Two posts of a stair climber need a bar behind their upper ends. People lift the empty truck into a van by it, and the truck lies on it when put down on its back.

- Posts: 20 mm wide with corners rounded by 3 mm, centres 380 mm apart, tops 1,115 mm above the floor. The bar joins their flat rear faces.
- The folded tracks behind the posts reach 1,032 mm high. Their upper ends stand 102 mm behind the posts' rear faces and must not touch the floor when the truck lies down.
- The main handle's grip lies over the bar and comes down to 1,213 mm from the floor; a gloved hand must fit between.
- Load: the truck's whole weight, 600 N, at the middle of the bar.
- Outdoor use, bare hands. 300 needed each year.

One tube with two bends gives a smooth bar with no joint where hands go. I use S355 tube, 20 x 1.5 mm. It is no wider than the posts, so a plain square cut does for each end. The rear faces are flat over 14 mm only: at its two sides the end stands off the rounded corners, by 0.4 mm at the bore and 3 mm at the outside, and the weld must fill these grooves.

The bar's centre line lies 104 mm behind the posts. Its rear surface is therefore at 114 mm, 12 mm beyond the tracks' upper ends. With the centre 1,104 mm above the floor, 99 mm stays free below the grip.

Taken as a simply supported span, 600 N x 380 / 4 gives 57 N m. The section modulus is 375 mm³, so the stress is 152 MPa against 355. Both bends have a 50 mm radius, so one bending tool makes them.

CAD program (build123d, mm):

```python
"""U-bar. Its origin lies midway between its ends, on the posts' rear faces and 1,104 mm above the floor; -y points to the rear. REAR_Y and BAR_Y count from the wheels' axle."""

from build123d import *

FRAME_X = 200  # outer faces of the uprights
TUBE_W = 20
UPRIGHT_X = FRAME_X - TUBE_W / 2
REAR_Y = 5
BAR_D = 20
BAR_WALL = 1.5
BAR_BEND = 50
BAR_Y = -99


def bent_tube(corners, d, wall, radius):
    with BuildPart() as tube:
        with BuildLine():
            FilletPolyline(*corners, radius=radius)
        with BuildSketch(Plane(origin=corners[0], z_dir=Vector(corners[1]) - Vector(corners[0]))):
            Circle(d / 2)
            Circle(d / 2 - wall, mode=Mode.SUBTRACT)
        sweep()
    return tube.part


reach = BAR_Y - REAR_Y

result = bent_tube([(UPRIGHT_X, 0, 0), (UPRIGHT_X, reach, 0), (-UPRIGHT_X, reach, 0), (-UPRIGHT_X, 0, 0)], BAR_D, BAR_WALL, BAR_BEND)
```
